- Joins a welding robot's boom to the head of its column.
- Datum: the column's axis; y runs along the boom.
- Below: a flat head plate 440 × 1,260, with M16 threads at x ±162 and y ±90, ±330, ±570.
- Above: the boom, a steel box 260 wide that runs on past both ends.
- Cables rise on the axis through a 200 opening.
- The boom is squared to the rail at assembly and must then keep that angle, also after it has been taken off for transport.
- Load: 10 kN down, 10.6 kN m tipping along the boom, and 2 kN m across it, as the arm hangs beside the boom.
- 60 a year.

What matters here is a broad, stiff seat that can be set square once and found again.

The foot is a plate 380 × 1,220 × 25 in S355, laser-cut and welded under the boom. It nearly fills the head plate, so the tipping moment spreads over twelve bolts in six rows. Turning about the front edge, the last pair pulls 10.6 kN m × 1.18 / 6.23 m² = 2 kN per bolt. The 2 kN m across the boom, turning about the plate's long edge, add 2 kN m × 0.352 / 0.748 m² = 0.9 kN on the far side. That makes 3 kN on the worst bolt, little for an M16.

The width follows from the bolts. They stand 32 mm outside the box's walls, which leaves 20 mm beside each head for a socket, and 28 mm of plate lies beyond them.

Clearance holes of 17.5 let the boom be turned square. Two 16 mm dowel holes, far apart on opposite sides, are then drilled and reamed through foot and head plate together. The underside is masked when the boom is painted.

The model, in build123d:

```python
"""Boom foot."""

import math
from build123d import *

def grid(us, vs):
    return [(u, v) for u in us for v in vs]


def both(*sizes):
    return sorted(way * size for size in sizes for way in (-1, 1))


CLEAR = {3: 3.4, 4: 4.5, 5: 5.5, 6: 6.6, 8: 9, 10: 11, 12: 13.5, 16: 17.5, 20: 22}  # ISO 273, medium
CABLE_WAY = 200
FLANGE_T = 25
BOOM_BOLTS, BOOM_DOWELS = grid(both(162), both(90, 330, 570)), [(-162, -450), (162, 450)]
BOOM_FOOT = (190, 610)
AXES = {"x": Vector(1, 0, 0), "y": Vector(0, 1, 0), "z": Vector(0, 0, 1)}
CUT = Mode.SUBTRACT


def across(axis, level):
    return {"x": Plane.YZ.offset(level), "y": Plane.XZ.offset(-level), "z": Plane.XY.offset(level)}[axis]


def outline(corners):
    """A face through corners (u, v), or (u, v, radius) where they are rounded."""
    spots, turns = [Vector(*c[:2]) for c in corners], []
    for k, (corner, here) in enumerate(zip(corners, spots)):
        back, on = (spots[k - 1] - here).normalized(), (spots[(k + 1) % len(spots)] - here).normalized()
        radius, half = corner[2] if len(corner) > 2 else 0, math.acos(max(-1, back.dot(on))) / 2
        leg = radius / math.tan(half)
        turns.append([here + back * leg, here + (back + on).normalized() * (radius / math.sin(half) - radius), here + on * leg] if radius else [here])
    edges = []
    for turn, following in zip(turns, turns[1:] + turns[:1]):
        edges += [Edge.make_three_point_arc(*turn)] if len(turn) == 3 else []
        edges += [Edge.make_line(turn[-1], following[0])] if (turn[-1] - following[0]).length > 1e-6 else []
    face = Face(Wire(edges))
    return face if face.normal_at().Z > 0 else -face


def frame(u0, u1, v0, v1, radius=0):
    return [(u0, v0, radius), (u1, v0, radius), (u1, v1, radius), (u0, v1, radius)]


def prism(axis, corners, start, end, mode=Mode.ADD, taper=0):
    with BuildSketch(across(axis, start)) as sketch:
        add(outline(corners))
    return extrude(sketch.sketch, amount=abs(end - start), dir=AXES[axis] * math.copysign(1, end - start), taper=taper, mode=mode)


def block(x, y, z, radius=0, mode=Mode.ADD):
    return prism("z", frame(*x, *y, radius), *z, mode)


def rounds(axis, d, spots, start, end, mode=Mode.ADD):
    with BuildSketch(across(axis, start)) as sketch:
        with Locations(*spots):
            Circle(d / 2)
    return extrude(sketch.sketch, amount=abs(end - start), dir=AXES[axis] * math.copysign(1, end - start), mode=mode)


def holes(axis, d, spots, start, end):
    rounds(axis, d, spots, start, end, CUT)


with BuildPart() as plate:
    block(both(BOOM_FOOT[0]), both(BOOM_FOOT[1]), (0, FLANGE_T), 10)
    holes("z", CABLE_WAY, [(0, 0)], 0, FLANGE_T)
    holes("z", CLEAR[16], BOOM_BOLTS, 0, FLANGE_T)
    holes("z", 16, BOOM_DOWELS, 0, FLANGE_T)

result = plate.part
```
